This is the body of a laboratory inlet adapter: a straight way between two joints, with a valved side outlet for gas or vacuum. We need 2,000 a year.

- Joints: 24/40 (24 mm, 1:10, 40 mm long), male below, female above, held by clips. A 13 mm rod passes.
- Valve plug, measured from its flow axis: PTFE, 1:5 taper, 11 mm across there, bearing from 11.5 mm on the wide side to 11 mm on the small side. Its 2 mm hole may sit 1 mm off either way.
- A 15 mm washer turns against the small end, 12.5 mm from the flow axis, under 40 N.
- The plug's handle sweeps a 41 mm circle, its back 21 mm in front of the flow axis. Keep the main tube 12 mm clear.
- Hose: 8 mm bore, 30 N push, 5 N sideways drag.
- Condensate drains back.
- Vacuum, 1 bar proof, solvents, acids, 121 °C.
- Within 175 mm high and 90 mm from the centre line.

Solvents, acids and steam point to borosilicate 3.3, tooled from tube on a glass lathe. Barrel, arm and barb are fused on before annealing, and the tapers are ground last.

The tube is 25.4 mm with a 2 mm wall, which 1 bar loads to only 0.6 MPa. The cone's tip keeps a 15.2 mm bore. A 22 mm neck and a 31 mm bead give the clips their hold.

The arm rises 22° above horizontal, so condensate runs back. The barrel sits 43 mm along it, which leaves 16 mm between handle and tube. The 11 mm inner arm carries the hose's drag at 3.7 MPa.

The barrel is 25 mm long with a polished 1:5 seat, and its small end is flat for the washer. Ports of 4 mm keep a 2 mm hole fully open when the plug sits 1 mm off. Three rounded ridges, 9.5 to 10.2 mm across, stretch and hold the hose.

The part in CadQuery (millimetres):

```python
"""Glass body."""

from math import cos, hypot, radians, sin
import cadquery as cq

JOINT_D, JOINT_L, JOINT_TAPER = 24, 40, 1 / 10
JOINT_SMALL_D = JOINT_D - JOINT_L * JOINT_TAPER
HEIGHT, TUBE_D, WALL = 155.5, 25.4, 2
TIP_L, TIP_D, TIP_BORE, TIP_R = 1, 17.8, 15.2, 0.6  # bevelled, the rim fire-polished
NECK_D, NECK_TOP, SWELL_TOP = 22, 49.5, 55.5
SHOULDER_H, RELIEF_H = 1.5, 2  # run-outs above the cone and below the socket
SOCKET_FOOT_D, SOCKET_BLEND = 26, 4  # the socket swells from the tube
SOCKET_D, BEAD_D, BEAD_H, BEAD_R = 27, 31, 5.6, 2.6
LEAD_IN = 0.5  # at the mouths of socket and barrel
CONE_TOP, SOCKET_FOOT = TIP_L + JOINT_L, HEIGHT - JOINT_L
ARM_Z, ARM_ANGLE, ARM_L, VALVE_AT = 81, 68, 84, 43
INNER_ARM_D, INNER_BORE, OUTER_ARM_D, OUTER_BORE = 11, 8, 9, 5.4
SEAL_R, SEAL_INSIDE_R = 1.5, 0.8  # blends where glass is fused to glass
RIDGE_DS, RIDGE_PITCH, RIDGE_BACK, BARB_ROOT_D, BARB_TIP_D = (10.4, 10, 9.6), 5, 0.8, 8.4, 8.2
SEAM_W = 1  # the groove where the barb is fused on
BARB_AT = ARM_L - len(RIDGE_DS) * RIDGE_PITCH
SEAT_D = 11
BARREL_L = 25
SEAT_TAPER = 1 / 5
PORT_D, FUNNEL_FROM, FUNNEL_TO = 4, 7.5, 16  # the arms' bores narrow to ports that leave the plug 1 to sink or rise
FRONT_BEAD_D = 21
REAR_BEAD_D, BARREL_BEAD_R, BARREL_WALL, BARREL_WAIST = 17.5, 1.5, 3, 8.5
BARREL_END = BARREL_L / 2
ARM_WAY = cq.Vector(sin(radians(ARM_ANGLE)), 0, cos(radians(ARM_ANGLE)))
ARM = cq.Plane(origin=(0, 0, ARM_Z), xDir=(0, 1, 0), normal=ARM_WAY)
VALVE = cq.Plane(origin=ARM.origin + ARM_WAY * VALVE_AT, xDir=ARM_WAY, normal=(0, 1, 0))


def seat_r(z):
    """Radius of the barrel's taper."""
    return (SEAT_D - SEAT_TAPER * z) / 2


CONE = [(JOINT_SMALL_D / 2, TIP_L), (JOINT_D / 2, CONE_TOP)]
SOCKET = [(JOINT_SMALL_D / 2, SOCKET_FOOT), ((JOINT_D - LEAD_IN * JOINT_TAPER) / 2, HEIGHT - LEAD_IN)]
MOUTH = (JOINT_D / 2 + LEAD_IN, HEIGHT)
SEAT = [(seat_r(z), z) for z in (LEAD_IN - BARREL_END, BARREL_END - LEAD_IN)]
FRONT_MOUTH, REAR_MOUTH = [(seat_r(z) + LEAD_IN, z) for z in (-BARREL_END, BARREL_END)]
TUBE_OUTER = [
    (TIP_D / 2, 0, TIP_R), *CONE,
    (NECK_D / 2, CONE_TOP + SHOULDER_H, 2), (NECK_D / 2, NECK_TOP, 4), (TUBE_D / 2, SWELL_TOP, 20),  # neck for a clip
    (TUBE_D / 2, SOCKET_FOOT - SOCKET_BLEND, 10), (SOCKET_FOOT_D / 2, SOCKET_FOOT, 10), (SOCKET_D / 2, HEIGHT - BEAD_H, 1),
    (BEAD_D / 2, HEIGHT - 0.75 * BEAD_H, BEAD_R), (BEAD_D / 2, HEIGHT, BEAD_R), MOUTH]  # bead
TUBE_INNER = [
    (TIP_D / 2, -1), (TIP_D / 2, 0), (TIP_BORE / 2, 0, TIP_R),  # round the tip's rim
    (NECK_D / 2 - WALL, CONE_TOP), (NECK_D / 2 - WALL, NECK_TOP, 6),
    (TUBE_D / 2 - WALL, SWELL_TOP, 18), (TUBE_D / 2 - WALL, SOCKET_FOOT - RELIEF_H, 2), *SOCKET, MOUTH]
BARB = [corner for n, d in enumerate(RIDGE_DS) for corner in (
    (BARB_ROOT_D / 2, BARB_AT + n * RIDGE_PITCH, 0.4), (d / 2, BARB_AT + n * RIDGE_PITCH + RIDGE_BACK, 0.8))]
ARM_OUTER = [
    (INNER_ARM_D / 2, TUBE_D / 4), (INNER_ARM_D / 2, VALVE_AT - 1), (OUTER_ARM_D / 2, VALVE_AT + 1),
    (OUTER_ARM_D / 2, BARB_AT - SEAM_W, 1), *BARB, (BARB_TIP_D / 2, ARM_L, 0.9), (OUTER_BORE / 2, ARM_L)]
ARM_INNER = [
    (INNER_BORE / 2, TUBE_D / 4), (INNER_BORE / 2, VALVE_AT - FUNNEL_TO, 10), (PORT_D / 2, VALVE_AT - FUNNEL_FROM, 3),
    (PORT_D / 2, VALVE_AT + FUNNEL_FROM, 3), (OUTER_BORE / 2, VALVE_AT + FUNNEL_TO, 10), (OUTER_BORE / 2, ARM_L)]
BARREL_OUTER = [
    FRONT_MOUTH, (FRONT_BEAD_D / 2, -BARREL_END, BARREL_BEAD_R), (FRONT_BEAD_D / 2, 2 * BARREL_BEAD_R - BARREL_END, BARREL_BEAD_R),
    *[(seat_r(z) + BARREL_WALL, z, 1) for z in (-BARREL_WAIST, BARREL_WAIST)],
    (REAR_BEAD_D / 2, BARREL_END - 2 * BARREL_BEAD_R, BARREL_BEAD_R), (REAR_BEAD_D / 2, BARREL_END, BARREL_BEAD_R), REAR_MOUTH]
BARREL_INNER = [FRONT_MOUTH, *SEAT, REAR_MOUTH]


def half_section(profile):
    """The face between a profile and the z axis of a plane."""
    corners = [(0, profile[0][1]), *profile, (0, profile[-1][1])]
    section = cq.Sketch().polygon([corner[:2] for corner in [*corners, corners[0]]])
    for r, z, *rounding in profile:
        if rounding:
            section.reset().vertices(cq.selectors.NearestToPointSelector((r, z, 0))).fillet(*rounding)
    return section.reset()


def turned(profile, plane=cq.Plane.XY()):
    """The solid of a profile turned about the z axis of a plane."""
    return (
        cq.Workplane(cq.Plane(origin=plane.origin, xDir=plane.xDir, normal=plane.yDir * -1))
        .placeSketch(half_section(profile))
        .revolve(360, (0, 0, 0), (0, 1, 0))
    )


def is_joint(edge):
    """Whether an edge is a curve where turned shapes cross, not a circle or seam of one."""
    return edge.geomType() not in ("LINE", "CIRCLE")


body = turned(TUBE_OUTER)
# side arm and barrel, each blended where it is fused on
body = body.union(turned(ARM_OUTER, ARM))
body = body.edges().filter(is_joint).fillet(SEAL_R)
body = body.union(turned(BARREL_OUTER, VALVE))
body = body.edges().filter(lambda e: is_joint(e) and e.Center().x > TUBE_D).fillet(SEAL_R)
# main bore, gas passage and the plug's seat
body = body.cut(turned(TUBE_INNER)).cut(turned(ARM_INNER, ARM))
body = (
    body.edges()
    .filter(lambda e: is_joint(e) and hypot(e.startPoint().x, e.startPoint().y) < (TUBE_D - WALL) / 2)
    .fillet(SEAL_INSIDE_R)
)
body = body.cut(turned(BARREL_INNER, VALVE))

result = body
```
